We need the lower half of the weather cover round a six-armed drone hub. Datum: hub axis and seam plane, which the arm necks cross 255 mm out; x right, y back, mm.

The necks, 60° apart from +x, are 44 across with 3 of foam round them. Inside is a six-sided plate, 203 to its corners, which point along the arms, and 179.5 to its flats, underside 25 below the seam. M4 posts end 33 below it at (±130, ±75) and (±180, 0). Leg tubes cross 35 below. Leg brackets, 14 x 36, come through at (±55, ±146), and 10 mm antennas at (±151, 32).

The power board must drop out with its plugs: a circle of radius 125, plus a tongue 68 wide back to y = 130. A separate cover closes this opening from below, and shares the four posts at (±130, ±75). A key must reach a screw 245 out under each arm. Outdoors in sun and showers, 200 a year.

A large thin cover at this volume suits vacuum forming, and ASA stands sunlight. The 1.5 mm sheet keeps about 1.35 mm at the belly. The underside then lies 34.35 mm below the seam, only 0.65 mm above the leg tubes.

The outline is a six-lobed star. Each lobe's tip has a 25 mm radius at the seam, which fits the foam round a neck, and hollow blends of 85 mm join lobes and waist. The waist shrinks from 207 mm radius at the seam to 156 at the belly, so the shell lifts off its mould and still clears the plate.

Everything else is routed. The hatch has a 130 mm radius with a bay for the tongue. Brackets and antennas get 0.9 mm of play, small enough for showers. Screw holes are 5 mm for M4, because ASA grows more than the aluminium inside: about 0.5 mm at 180 mm over 40 °C. Six 6 mm key holes stand square to the lobes. The rim is trimmed 0.1 mm short, so that the shell seats on its posts and not on the seam.

The part in CadQuery (millimetres):

```python
"""Lower shell. Drawn belly up, as it is formed: z points down from the seam, and y forward. Its rim is trimmed short, since the shell seats on its posts; a bead of sealant fills the seam."""

import math
import cadquery as cq

ARMS = 6
FLOOR_Z = 187
SHELL_POST = (7.1, 10)
BELLY_POSTS = [(x, y) for x in (-130, 130) for y in (-75, 75)]
LEDGE_POST_R, SHELL_HOLE = 180, 5  # the holes leave the shells room to grow
SEAM_Z, SEAM_GAP, LOBE_END, LOBE_BLEND = 210, 0.1, 255, 85
BELLY_SKIN = 1.35
UNDER_Z = FLOOR_Z - SHELL_POST[1] - BELLY_SKIN
LOWER_LEVELS = [(0, 207, 255, 25), (8, 205.5, 255, 23.5), (15, 201, 255, 20), (21, 194, 252, 15), (25.5, 187, 241, 12), (29.5, 178, 220, 10), (32, 166, 194, 12), (SEAM_Z - UNDER_Z, 156, 183, 9)]
HATCH_R = 130
WINDOW_GAP = 0.9
WINDOW_CORNER = 2.1
ACCESS_D, ACCESS_AT, ACCESS_TILT = 6, (245, 27.1), 10  # a plugged hole under each lobe lets a key reach the receptacle's set screw: its radius and depth below the seam
LEG_Y = 146
SADDLE_X = 55
SADDLE_W = 36
SADDLE_T = 14
TONGUE = (68, 130)
WHIP_AT = (151, 32)
WHIP = (10, 85)
CUT_H = 40


def polar(r, degrees):
    return r * math.cos(math.radians(degrees)), r * math.sin(math.radians(degrees))


def star(z, waist, tip_x, tip_r, blend):
    """A six-lobed outline of tangent arcs: round tips, hollow blends and a round waist."""
    reach, pitch = waist + blend, 360 / ARMS
    angle = math.degrees(math.acos((reach**2 + tip_x**2 - (tip_r + blend) ** 2) / (2 * reach * tip_x)))
    blend_x, blend_y = polar(reach, angle)
    share = tip_r / (tip_r + blend)
    x, y = tip_x + (blend_x - tip_x) * share, blend_y * share
    r, spread = math.hypot(x, y), math.degrees(math.atan2(y, x))
    outline = cq.Workplane("XY", origin=(0, 0, z)).moveTo(*polar(r, -spread))
    for k in range(ARMS):
        turn = pitch * k
        outline = (
            outline.threePointArc(polar(tip_x + tip_r, turn), polar(r, turn + spread))
            .radiusArc(polar(waist, turn + angle), blend)
            .threePointArc(polar(waist, turn + pitch / 2), polar(waist, turn + pitch - angle))
            .radiusArc(polar(r, turn + pitch - spread), blend)
        )
    return outline.wire().val()


def both_sides(x, y):
    return [(x * a, y * b) for a in (-1, 1) for b in (-1, 1)]


def round_about(r, count, start=0):
    return [polar(r, start + 360 * k / count) for k in range(count)]


LOBE_POSTS = round_about(LEDGE_POST_R, 2)
FLOOR_POSTS = BELLY_POSTS + LOBE_POSTS
SADDLES = both_sides(SADDLE_X, LEG_Y)
WHIPS = [(side * WHIP_AT[0], WHIP_AT[1]) for side in (-1, 1)]


def hub_body(inside=False):
    """A hub shell as a solid that stands on its seam, or the room inside it."""
    skin = BELLY_SKIN * inside
    top, outlines = LOWER_LEVELS[-1][0], []
    for z, waist, tip_x, tip_r in LOWER_LEVELS:
        side, down = skin * math.sqrt(1 - (z / top) ** 2), skin * z / top
        outlines.append(star(z - down, waist - side, tip_x, tip_r - side, LOBE_BLEND + side))
    return cq.Workplane(obj=cq.Solid.makeLoft(outlines))


def lobe_ends():
    return cq.Workplane("XY").polarArray(LOBE_END + 20, 0, 360, ARMS).rect(40, 70).extrude(CUT_H)


UNDERSIDE_HOLES = [(FLOOR_POSTS, SHELL_HOLE), ([(x, -y) for x, y in WHIPS], WHIP[0] + 2 * WINDOW_GAP)]


def underside_windows():
    """The hatch, with a bay for the board's tongue, and the saddles' windows; seen belly up."""
    hatch = cq.Workplane("XY").circle(HATCH_R).extrude(CUT_H)
    bay = (
        cq.Workplane("XY")
        .center(0, -(TONGUE[1] + 1.5) / 2)
        .rect(TONGUE[0] + 3, TONGUE[1] + 1.5)
        .extrude(CUT_H)
        .edges("|Z")
        .fillet(5.5)
    )
    saddles = (
        cq.Workplane("XY")
        .pushPoints(SADDLES)
        .rect(SADDLE_T + 2 * WINDOW_GAP, SADDLE_W + 2 * WINDOW_GAP)
        .extrude(CUT_H)
        .edges("|Z")
        .fillet(WINDOW_CORNER)
    )
    return hatch.union(bay).union(saddles)


shell = (
    hub_body()
    .cut(hub_body(inside=True))
    .cut(cq.Workplane("XY", origin=(0, 0, SEAM_GAP)).rect(600, 600).extrude(-10))
    .cut(lobe_ends())
    .cut(underside_windows())
)
for places, d in UNDERSIDE_HOLES:
    shell = shell.cut(cq.Workplane("XY").pushPoints(places).circle(d / 2).extrude(CUT_H))

# square to the shell
access_hole = (
    cq.Workplane("XY")
    .cylinder(ACCESS_D, ACCESS_D / 2)
    .rotate((0, 0, 0), (0, 1, 0), ACCESS_TILT)
    .translate((ACCESS_AT[0], 0, ACCESS_AT[1]))
)
for k in range(ARMS):
    shell = shell.cut(access_hole.rotate((0, 0, 0), (0, 0, 1), 360 / ARMS * k))

result = shell
```
